- First gear of the train that pans a small inspection camera.
- Datum: the gearmotor's front face, distances outward.
- The gearmotor's 5.5 mm threaded nose ends at 2 mm.
- Shaft: 1.5 mm with a flat 0.55 mm from its axis, which begins at 2.2 mm, ending at 6 mm. It should carry as little side load as possible.
- The motor's bracket has a 5 mm plain bore from 2.8 to 4.4 mm to take the side load.
- It drives an idler of 34 teeth, module 0.5, 20 degrees, without profile shift, whose teeth lie from 4.8 to 6.7 mm. Centre distance 11.65 mm.
- The room ends at 7.2 mm.
- A slip clutch further on limits the pinion's torque to 0.076 N m; about 34 rpm, both ways.
- Dry air, no relubrication. 300 a year.

Centre distance and idler settle the teeth. Twelve teeth of module 0.5 would run at 11.5 mm, and a profile shift of 0.3 brings that to 11.65. The shift is wanted anyway: at 20 degrees, twelve plain teeth are undercut at the root.

The clutch's limit puts 0.076 / 0.003 = 25 N on a tooth. Over the idler's 1.9 mm of face that is about 90 MPa in bending, well within 303 stainless, which also turns and hobs cleanly.

Below the teeth a 4.96 mm shank runs in the bracket's bore, which takes the push of the teeth. As they overhang the bore, they also lever the motor's shaft the other way: they push with 25 / cos 20° = 27 N at 5.75 mm, 1.35 mm beyond its end. With the shaft's bearing taken midway along the nose, 3.4 mm behind that end, the shaft still bears 27 x 1.35 / 3.4 = 11 N when the clutch slips, and the bore 27 + 11 = 38 N. The gearmotor's permitted side load must cover the 11 N. The shank is a little thinner than the tooth roots, 5.05 mm, so the hob runs out over it freely.

The D-shaped bore follows the shaft with 0.015 mm of play all round, and retaining compound fixes it. The teeth are 2.1 mm wide, from 4.6 to 6.7 mm, and so cover the idler's face.

The part in build123d (millimetres):

```python
"""Pan pinion."""

from math import acos, cos, pi, radians, sin, tan
from build123d import *

FINE_MODULE = 0.5
PINION_TEETH = 12
PINION_SHIFT = 0.3
FINE_BACKLASH = 0.05
PINION_R = FINE_MODULE * (PINION_TEETH / 2 + 1 + PINION_SHIFT)
SMALL_SHAFT = (0.75, 0.55)
PAN_PINION = [(0.5, 2.3), (2.2, 2.3), (2.48, 2.6), (2.48, 4.6), (PINION_R, 4.6), (PINION_R, 6.7), (0.5, 6.7)]
Z = Vector(0, 0, 1)


def level(z):
    return Plane.XY.offset(z)


def outline(corners, plane=Plane.XY):
    """A polygon; a third number rounds that corner."""
    with BuildSketch(plane) as sketch:
        with BuildLine():
            Polyline(*[c[:2] for c in corners], close=True)
        make_face()
        for corner in corners:
            if len(corner) == 3:
                fillet(sketch.vertices().sort_by_distance(corner[:2])[0], corner[2])
    return sketch.sketch


def turn(half_section):
    revolve(outline(half_section, Plane.XZ), Axis.Z)


def polar(r, angle):
    return r * cos(angle), r * sin(angle)


def face_width(half_section):
    """From and to of a gear blank's largest diameter."""
    heights = [z for r, z in half_section if r == max(half_section)[0]]
    return min(heights), max(heights)


def half_tooth(module, teeth, r, shift, backlash):
    """Half the angle that a 20 degree involute tooth takes up at radius r."""
    pressure = radians(20)
    there = acos(min(module * teeth / 2 * cos(pressure) / r, 1))
    return (pi / 2 + 2 * shift * tan(pressure) - backlash / module) / teeth + tan(pressure) - pressure - tan(there) + there


def cut_teeth(blank, module, teeth, backlash, shift=0):
    z0, z1 = face_width(blank)
    root, tip = module * (teeth / 2 - 1.25 + shift), module * (teeth / 2 + 1.05 + shift)
    foot = max(module * teeth / 2 * cos(radians(20)), root + 0.25 * module)
    flank = [(r, pi / teeth - half_tooth(module, teeth, r, shift, backlash)) for r in (foot, (foot + tip) / 2, tip)]
    with BuildSketch() as gap:
        with BuildLine():
            for side in (1, -1):
                ThreePointArc(*[polar(r, side * a) for r, a in flank])
            Polyline(polar(tip, flank[2][1]), (tip + module, 0), polar(tip, -flank[2][1]))
            Polyline(polar(foot, flank[0][1]), polar(root, 0.8 * flank[0][1]), polar(root, -0.8 * flank[0][1]), polar(foot, -flank[0][1]))
        make_face()
    gaps = [Pos(0, 0, z0) * Rot(0, 0, (k + 0.5) * 360 / teeth) * gap.face() for k in range(teeth)]
    extrude(gaps, z1 - z0, dir=Z, mode=Mode.SUBTRACT)


def d_shaft(r, flat, z0, z1, play=0, mode=Mode.ADD):
    with BuildSketch(level(z0)) as section:
        Circle(r + play)
        with Locations((0, flat + play + 1)):
            Rectangle(2 * r, 2, mode=Mode.SUBTRACT)
    extrude(section.sketch, z1 - z0, mode=mode)


blank = PAN_PINION

with BuildPart() as piece:
    turn(blank)
    cut_teeth(blank, FINE_MODULE, PINION_TEETH, FINE_BACKLASH, PINION_SHIFT)
    d_shaft(*SMALL_SHAFT, 0, 9, 0.015, Mode.SUBTRACT)

result = piece.part
```
